A prosthetic hand's joint axle, 4.95 mm thick, turns in two of these bushes, one in each cheek of an aluminium gearcase. Measured from the cheek's outer face, the hole is 6.5 mm wide and 3.35 mm deep, and opens inward on a turning gear wheel; the cheek is rounded to a 4.5 mm radius about the hole. The gearcase is 12 mm wide, and a fork with its ears 12.9 mm apart turns outside it: the bushes must keep the ears off the aluminium and leave about 0.1 mm of side play in all. At full grip each bush carries about 240 N at 14 rpm or less, and about 800 N in a fall. The joint is open to sweat and dust and gets little grease. With twelve to a hand and 250 hands, that makes 3,000 a year.

Slow turning under load with little grease suits phosphor bronze against a hard axle, and 3,000 small round parts suit a bar lathe.

The body is 6.52 mm across for a press fit in the 6.5 mm hole. Pressing closes the 5 mm bore by about 0.02 mm, which leaves some 0.03 mm of play on the axle. The body is 3.3 mm long, so it ends 0.05 mm short of the wheel's room and can't rub on the wheel.

A flange, 8.4 mm across and 0.4 mm thick, lies on the cheek and stays inside its rounded edge. Two flanges make the gearcase 12.8 mm wide, which gives the fork its 0.1 mm of play and a bronze face to slide on.

About 3.4 mm of bore carries the axle: 240 / (5 × 3.4) = 14 MPa at full grip, and 47 MPa in a fall. A 0.3 mm chamfer at the flange leads the axle in.

The model, in build123d:

```python
"""Axle bush."""

from build123d import *

AXLE_D = 5
BUSH_D, BUSH_L, BUSH_FLANGE = 6.5, 3.3, (8.4, 0.4)
LEAD_IN = 0.3
PRESS = 0.02


def outline(plane, corners):
    """A sketch of straight sides through corners (u, v), rounded where a corner has a radius as well."""
    with BuildSketch(plane) as sketch:
        area = sum(a[0] * b[1] - a[1] * b[0] for a, b in zip(corners, [*corners[1:], corners[0]]))
        Polygon(*[c[:2] for c in corners][:: 1 if area > 0 else -1], align=None)
        for u, v, radius in (c for c in corners if len(c) > 2):
            fillet(sketch.vertices().sort_by_distance((u, v, 0))[0], radius)
    return sketch.sketch


def axle_bush_section():
    r, (flange, thick) = (BUSH_D + PRESS) / 2, BUSH_FLANGE
    return [(AXLE_D / 2, thick - LEAD_IN), (AXLE_D / 2 + LEAD_IN, thick), (flange / 2, thick), (flange / 2, 0), (r, 0), (r, 0.4 - BUSH_L), (r - 0.2, -BUSH_L), (AXLE_D / 2, -BUSH_L)]


corners = axle_bush_section()

with BuildPart() as part:
    revolve(outline(Plane.XZ, corners), Axis.Z)

result = part.part
```
